- Closes the lower tail of a delivery vehicle between its two side walls, and carries the hand controls and sensors there.
- Datum: the road under the rear axle; x rearward, y right, z up.
- Side walls: inner faces at y = ±248, reaching back to x = 238 between z = 175 and 215, and to 226 above that. Each has 5.5 mm holes at x = 186, z = 166 and 358.
- Above: a folded deck edge at z = 392, from x = 205 back to the tail at x = 232.
- Brake-release unit, put in from behind: body 72 × 48 mm, centred at y = −60, z = 290; M4 screws 44 mm to either side. Its lever stands 22 mm proud, is 85 mm long and takes 35 N at the tip. It must not be struck when the vehicle backs against a wall.
- Two M16 range sensors facing rearward: y = ±190, z = 355.
- Junction box on the inside: M4 screws at y = 72 and 148, z = 320.
- Splash, stones; 50 a year.

The lever must be guarded, so the skirt's face stands at x = 204. The 22 mm lever then ends at x = 226, 6 mm short of the tail above it and 12 mm short of the side walls' ends below it.

The loads are small: 35 N × 85 mm is 3 N m. Sheet of 2 mm 5052 is ample, and it is laser-cut and folded.

Two tabs on each side, 36 mm high, fold forward against the walls and hold clinch nuts for screws from outside. Between the tabs the sheet stops at y = ±242, well clear of the walls. The tabs themselves measure 495 mm over their outsides. At 496 mm, the full distance between the walls, they would scrape, with nothing left for paint and bending tolerance; the screws close the 0.5 mm at each side. The lower edge turns forward at 45° from z = 138, which stiffens the long free edge.

The release unit gets a 73 × 49 mm opening and clinch nuts, since its screws come from behind. The sensors get 16.4 mm holes, and the junction box plain 4.5 mm ones.

The part in CadQuery (millimetres):

```python
"""Rear skirt."""

import math
import cadquery as cq

CLEAR = {3: 3.4, 4: 4.5, 5: 5.5, 6: 6.6, 8: 9}  # ISO 273 clearance holes
CLINCH = {4: (5.4, 7.9, 2), 5: (6.4, 8.7, 2), 6: (8.7, 11, 4)}  # hole, body, height
HALF = 248  # the frame's half width
SHEET = 2
BODY = (-810, 232, 112, 834)  # front, rear, bottom, top
ARCH_Z = 392
SKIRT_X, SKIRT_KNEE, SKIRT_SCREWS = 204, 138, [(186, 358), (186, 166)]
TAB_PLAY = 0.5  # between each tab and its wall, for paint and bending tolerance; the screws close it
JUNCTION = (110, 320)
FREEWHEEL_AT = (-60, 290)
REAR_SONARS = [(-190, 355), (190, 355)]
FREEWHEEL_CASE = (72, 48, 30)
FREEWHEEL_SCREWS = [(-44, 0), (44, 0)]
SONAR_D = 16
JUNCTION_SCREWS = [(JUNCTION[0] + dy, JUNCTION[1]) for dy in (-38, 38)]


def make_rear_skirt():
    """Set back between the side frames, so that they guard its lever and sensors"""
    slant = SHEET * math.sqrt(0.5)
    inner_knee = SKIRT_KNEE + SHEET * math.tan(math.radians(22.5))
    skirt = (
        cq.Workplane("XZ")
        .polyline([
            (SKIRT_X - 24, BODY[2] + 2),
            (SKIRT_X, SKIRT_KNEE),
            (SKIRT_X, ARCH_Z),
            (SKIRT_X - SHEET, ARCH_Z),
            (SKIRT_X - SHEET, inner_knee),
            (SKIRT_X - 24 - slant, BODY[2] + 2 + slant),
        ])
        .close()
        .extrude(HALF - 3 * SHEET, both=True)
    )
    skirt = skirt.edges(cq.selectors.NearestToPointSelector((SKIRT_X, 0, SKIRT_KNEE))).fillet(2 * SHEET)
    skirt = skirt.edges(cq.selectors.NearestToPointSelector((SKIRT_X - SHEET, 0, inner_knee))).fillet(SHEET)

    half = HALF - TAB_PLAY
    for _, z in SKIRT_SCREWS:
        base = cq.Workplane("XY", origin=(SKIRT_X - 30, 0, z))
        outside = base.box(30, 2 * half, 36, centered=(False, True, True)).edges("|Z and >X").fillet(2 * SHEET)
        inside = (
            base.box(30 - SHEET, 2 * (half - SHEET), 36, centered=(False, True, True))
            .edges("|Z and >X")
            .fillet(SHEET)
        )
        skirt = skirt.union(outside.cut(inside))

    side_holes = cq.Workplane("XZ").pushPoints(SKIRT_SCREWS).circle(CLINCH[5][0] / 2).extrude(HALF, both=True)

    freewheel = cq.Workplane("YZ", origin=(SKIRT_X, *FREEWHEEL_AT))
    freewheel_opening = (
        freewheel.rect(FREEWHEEL_CASE[0] + 1, FREEWHEEL_CASE[1] + 1)
        .extrude(-SHEET)
        .edges("|X")
        .fillet(4)
    )
    freewheel_holes = freewheel.pushPoints(FREEWHEEL_SCREWS).circle(CLINCH[4][0] / 2).extrude(-SHEET)

    tail = cq.Workplane("YZ", origin=(SKIRT_X, 0, 0))
    sonar_holes = tail.pushPoints(REAR_SONARS).circle((SONAR_D + 0.4) / 2).extrude(-SHEET)
    junction_holes = tail.pushPoints(JUNCTION_SCREWS).circle(CLEAR[4] / 2).extrude(-SHEET)

    return (
        skirt.cut(side_holes)
        .cut(freewheel_opening)
        .cut(freewheel_holes)
        .cut(sonar_holes)
        .cut(junction_holes)
    )


result = make_rear_skirt()
```
